In the joints of a robot arm, a hardened brake pin, 7.96 mm in diameter and 9 mm long, rises 3 mm to catch a toothed disc, and this part guides it in a cast aluminium deck 4.5 to 6 mm thick with an 11 mm reamed hole. Measured from the deck's top face, the lowered pin ends 4.5 mm up, the disc turns from 5.5 to 7.5 mm up and pushes the raised pin sideways with up to 150 N, and the pin's 4 mm spring needs a seat 5.5 mm down. Motor windings begin 7.5 mm below that face, and a turning washer passes 6.75 mm from the pin's axis; the joint is closed and dry, and 6,000 parts are needed a year.

The pin needs more guidance than a thin aluminium deck gives, and its edge would dent the soft casting. A bush of tempered 42CrMo4, turned from bar, solves both.

The shank is 11.04 mm, a 0.04 mm press in the hole. Above the deck a 12.5 mm collar sets the depth and carries the bore up to 4.5 mm, level with the lowered pin and 1 mm under the disc. Its 6.25 mm radius clears the washer by 0.5 mm.

The 8 mm bore is reamed. With the pin raised, more than 5 mm of it is still guided. The blind floor at 5.5 mm down seats the spring. It is 1 mm thick, so the bush ends 1 mm above the windings. A 2 mm hole in the floor lets air pass as the pin moves.

CAD program (build123d, mm):

```python
"""Brake bush."""

from typing import NamedTuple
from build123d import *

DOWN = (0, 0, -1)
ON = (Align.CENTER, Align.CENTER, Align.MIN)
PITCH = {2: 0.4, 3: 0.5, 4: 0.7, 5: 0.8, 6: 1.0, 8: 1.25, 12: 1.75}
LEAD_IN = 0.5
PRESS = 0.04
WASHER = 1.5
STAR = 2
BRAKE_STROKE = 3
BRAKE_LIFT = 4
BRAKE_PIN = 8
PIN_TOP = BRAKE_LIFT + WASHER + STAR - BRAKE_STROKE  # over the deck, with the brake released
BUSH, BUSH_COLLAR, BUSH_TOP, BUSH_FLOOR, BUSH_FOOT, BUSH_VENT = 11, 12.5, PIN_TOP, -5.5, -6.5, 2  # the pin's bush; heights from the deck


def outline(points, plane=Plane.XZ):
    """A closed outline. A third number rounds that corner if positive, and chamfers it if negative."""
    with BuildSketch(plane) as sketch:
        Polygon(*[p[:2] for p in points], align=None)
        for x, y, size in (p for p in points if len(p) == 3):
            corner = sketch.vertices().sort_by_distance((x, y, 0))[0]
            if size > 0:
                fillet(corner, size)
            else:
                chamfer(corner, -size)
    return sketch.sketch


class Holes(NamedTuple):
    """Like holes: their mouths, the way in, and how they are finished."""
    at: list
    along: tuple
    d: float
    depth: float
    kind: str = "drill"  # drill, tap or ream
    through: bool = True
    counterbore: tuple = (0, 0)
    countersink: float = 0
    fine: float = 0

    pitch = property(lambda h: h.fine or PITCH[h.d])
    drill_d = property(lambda h: round((h.d - h.pitch) * 10 + 0.01) / 10 if h.kind == "tap" else h.d - 0.2 * (h.kind == "ream"))
    drill_depth = property(lambda h: h.depth + (0 if h.through or h.kind == "drill" else 3 * h.pitch if h.kind == "tap" else 1))


def cut_holes(*sets):
    """Cuts the holes from the piece that is being built."""
    for h in sets:
        with Locations(*[Plane(p, z_dir=h.along) for p in h.at]):
            Cylinder(h.d / 2, h.depth, align=ON, mode=Mode.SUBTRACT)
            if h.drill_depth > h.depth:
                Cylinder(h.drill_d / 2, h.drill_depth, align=ON, mode=Mode.SUBTRACT)
            if h.counterbore[0]:
                Cylinder(h.counterbore[0] / 2, h.counterbore[1], align=ON, mode=Mode.SUBTRACT)
            if h.countersink:
                Cone(h.countersink / 2, 0.5, h.countersink / 2 - 0.5, align=ON, mode=Mode.SUBTRACT)


def turned(section, *holes):
    with BuildPart() as piece:
        revolve(outline(section), Axis.Z)
        cut_holes(*holes)
    return piece.part


BUSH_SECTION = [(0, BUSH_FOOT), ((BUSH + PRESS) / 2, BUSH_FOOT, -LEAD_IN), ((BUSH + PRESS) / 2, 0), (BUSH_COLLAR / 2, 0), (BUSH_COLLAR / 2, BUSH_TOP, -0.3), (0, BUSH_TOP)]
BUSH_HOLES = [Holes([(0, 0, BUSH_TOP)], DOWN, BRAKE_PIN - 0.2, BUSH_TOP - BUSH_FLOOR),
              Holes([(0, 0, BUSH_TOP)], DOWN, BRAKE_PIN, BUSH_TOP - BUSH_FLOOR - 0.5, "ream", countersink=BRAKE_PIN + 0.6),
              Holes([(0, 0, BUSH_TOP)], DOWN, BUSH_VENT, BUSH_TOP - BUSH_FOOT)]

result = turned(BUSH_SECTION, *BUSH_HOLES)
```
